- Gives wet, gloved fingers a hold on a drone's spray lance, to push it into its mount and pull it out.
- The lance is a smooth aluminium tube, 25 mm outside and 1,290 mm long.
- Two collars sit on each lance, starting 810 and 860 mm from its inlet end. Fingers go between them, so at least 20 mm must stay free there.
- They go on over the tube's end and must not mark it.
- Pull or push by hand: up to 200 N along the tube.
- Outdoors, in spray and sun; every gram is flown.
- 100 a year.

A smooth wet tube needs a shoulder to pull against. This ring stands 4.5 mm proud of the tube, at 34 mm outside diameter.

PA12 is light and doesn't scratch the anodised tube. Sintering makes a hundred a year without a tool. The 25.3 mm bore slides over the tube and leaves 0.15 mm a side for adhesive.

With a length of 24 mm the bond covers 1,885 mm², so a 200 N pull loads it with 0.1 MPa. At their 50 mm spacing two such collars leave 26 mm for the fingers. Both ends have 2 mm chamfers, which are kinder to a glove than a square edge, and the ring can go on either way round.

The part in FreeCAD (millimetres):

```python
"""Lance collar."""

import FreeCAD as App
import Part
from FreeCAD import Vector

PRINT_GAP = 0.3
LANCE_D = 25
COLLAR_D = 34
COLLAR_L = 24

bore, r = (LANCE_D + PRINT_GAP) / 2, COLLAR_D / 2
collar = Part.makeCylinder(r, COLLAR_L)
rims = [e for e in collar.Edges if isinstance(e.Curve, Part.Circle)]
collar = collar.makeChamfer(2, rims)
collar = collar.cut(Part.makeCylinder(bore, COLLAR_L + 2, Vector(0, 0, -1)))

result = collar
Part.show(result)
```
